A dry ball bearing catches the shaft of a magnetically levitated pump when power fails. It sits in a pocket at the top of a fixed column, and something must keep it there.

Take the column's top face as datum. The bearing is 40 × 62 × 12 mm and lies flush with that face. The lip under it supports only the outer 3 mm of its radius, and nothing may touch more than that from above. The face is 80 mm across and has four M3 threads on a 70 mm circle.

The shaft is 39.6 mm thick here, with a head 48 mm across that starts 5 mm above the datum. The rotor spins round all this; its cavity is 94 mm wide at the datum and 80 mm at 9 mm above it.

Other bearings stop the shaft endwise. Allow 57 N upward, the rotor's whole weight, for rubbing. The space is under rough vacuum, without oil. Quantity: 400 a year.

A flat ring is enough, since the bearing lies flush with the face that the ring is screwed to. It is laser-cut from 2 mm stainless 304, tumbled and passivated, so it needs no machining and won't rust in a pump without oil.

The 56 mm hole laps the bearing by 3 mm a side, the same as the lip below, so it holds the outer race and leaves the rest free to turn. The 79 mm outside stays within the column's 80 mm face.

Four 3.4 mm holes on the 70 mm circle take M3 screws. With 2 mm of plate and 3 mm heads, the screws end 5 mm above the datum, clear of the shaft's head and inside the rotor's cavity.

If the rubbing force reached 57 N, the ring would bend between its four screws, which stand 49.5 mm apart. Spread round the ring, a quarter of the force falls on each span, where the plate is 11.5 mm wide. That gives 57 / 4 × 49.5 / 8 / (11.5 × 2² / 6) = about 11.5 MPa, far below the 200 MPa or so at which 304 yields.

CAD program (FreeCAD, mm):

```python
"""Bearing retainer."""

import math

import FreeCAD as App
import Part
from FreeCAD import Vector

CLEAR = {3: 3.4, 4: 4.5, 5: 5.5, 6: 6.6, 8: 9, 12: 14}
UPPER_BEARING = (20, 31, 12)
RETAINER_T, RETAINER_SCREWS = 2, (35, 4, 45)


def ring(inner, outer, height):
    return Part.makeCylinder(outer, height).cut(Part.makeCylinder(inner, height))


retainer = ring(UPPER_BEARING[1] - 3, RETAINER_SCREWS[0] + 4.5, RETAINER_T)

radius, count, start = RETAINER_SCREWS
holes = []
for i in range(count):
    angle = math.radians(start + i * 360 / count)
    position = Vector(radius * math.cos(angle), radius * math.sin(angle), -1)
    holes.append(Part.makeCylinder(CLEAR[3] / 2, RETAINER_T + 2, position))
retainer = retainer.cut(holes)

result = retainer
Part.show(result)
```
